Two panels drop from the end walls of a drone shelter and meet as its roof. Design one of them: 40 a year, outdoors, painted dark like the rest.

Measure from the hinge line and from the panel's middle.
- Hinges centred at ±330 mm along the line; their holes lie 20 mm to each side of that and 12 mm from the line.
- The next panel's edge is 1 mm beyond the line.
- Rails 50 mm wide cover both sides. Their outer faces are at ±500 mm, their side legs are 2 mm thick, and their 4 mm rivets sit at ±475 mm, 33, 190, 276 and 433 mm out.
- An edging with a 2 mm back closes the tip at 465 mm, between the rails.
- A drive bar underneath takes M8 screws on the middle line, 45 and 220 mm out, and turns the panel through 77° with up to 53 N m. Its actuator works with up to 750 N on a pin 50 mm behind the hinge and 50 mm below it, and pushes square to the panel when that is shut.
- Nobody leans on it, but it must stay flat and light.

Flat and light decides the material. Birch plywood 12 mm thick weighs about 3.8 kg at this size. Aluminium sheet of the same weight would be 3 mm thick and bend at least six times as much.

The board is 462 × 996 mm. It stops 1 mm short of the hinge line, so the seam is 2 mm wide, and leaves 2 mm at the tip and at each side for the edging and the rails.

The drive's load enters through two 9 mm holes, 175 mm apart. With the panel shut, its 750 N act 270 mm from the far screw, so the near one pulls with up to 750 × 270 / 175 = 1,160 N. A plain 16 mm washer would press on the wood with 8.4 MPa, and birch bears only about 7 MPa across the grain. Washers 30 mm wide bring that down to 1.8 MPa. Twelve 4.1 mm holes take the rivets of hinges and rails.

Outline and holes are routed in one set-up, which keeps the hinge holes in line. Paint seals the faces, and the edging and rails cover both sides and most of the tip. The hinge edge, 48 mm of the tip under each rail and the walls of the holes stay open to the rain, so they must be sealed with paint too before the metal goes on.

CAD program (build123d, mm):

```python
"""Outer leaf."""

from functools import cache
from build123d import *

BOTH = (1, -1)
CLEAR = {3: 3.4, 4: 4.5, 5: 5.5, 6: 6.6, 8: 9, 10: 11}
RIVET_HOLE = 4.1
DECK_X = 500
BOARD_T = 12
EDGE_T = 2
SEAM = 1
HINGE_RIVET_U, HINGE_RIVET_V = 12, 20
OUTER_L = 465
LEAF_HINGES = (-330, 330)
NOTCH_CORNER = 6  # the router's round
RAIL_W = 50
RAIL_V = DECK_X - RAIL_W / 2
OUTER_RAIL_RIVETS = (33, 190, 276, 433)
BAR_BOLTS = (45, 220)


def circles(points, d, mode=Mode.SUBTRACT):
    with Locations(*points):
        Circle(d / 2, mode=mode)


def hinge_rivets(hinges):
    return [v + s * HINGE_RIVET_V for v in hinges for s in BOTH]


def board(u, v, rivets=(), bolts=(), cutouts=(), t=BOARD_T):
    """cutouts: centre and size of each notch or window."""
    with BuildPart() as panel:
        with BuildSketch():
            with Locations((sum(u) / 2, sum(v) / 2)):
                Rectangle(u[1] - u[0], v[1] - v[0])
            for centre, size in cutouts:
                with Locations(centre):
                    RectangleRounded(*size, NOTCH_CORNER, mode=Mode.SUBTRACT)
            circles(rivets, RIVET_HOLE)
            for point, d in bolts:
                circles([point], d)
        extrude(amount=t / 2, both=True)
    return panel.part


@cache
def make_outer_leaf():
    rivets = [(HINGE_RIVET_U, v) for v in hinge_rivets(LEAF_HINGES)] + [(u, s * RAIL_V) for u in OUTER_RAIL_RIVETS for s in BOTH]
    return board((SEAM, OUTER_L - EDGE_T), (EDGE_T - DECK_X, DECK_X - EDGE_T), rivets, [((u, 0), CLEAR[8]) for u in BAR_BOLTS])


result = make_outer_leaf()
```
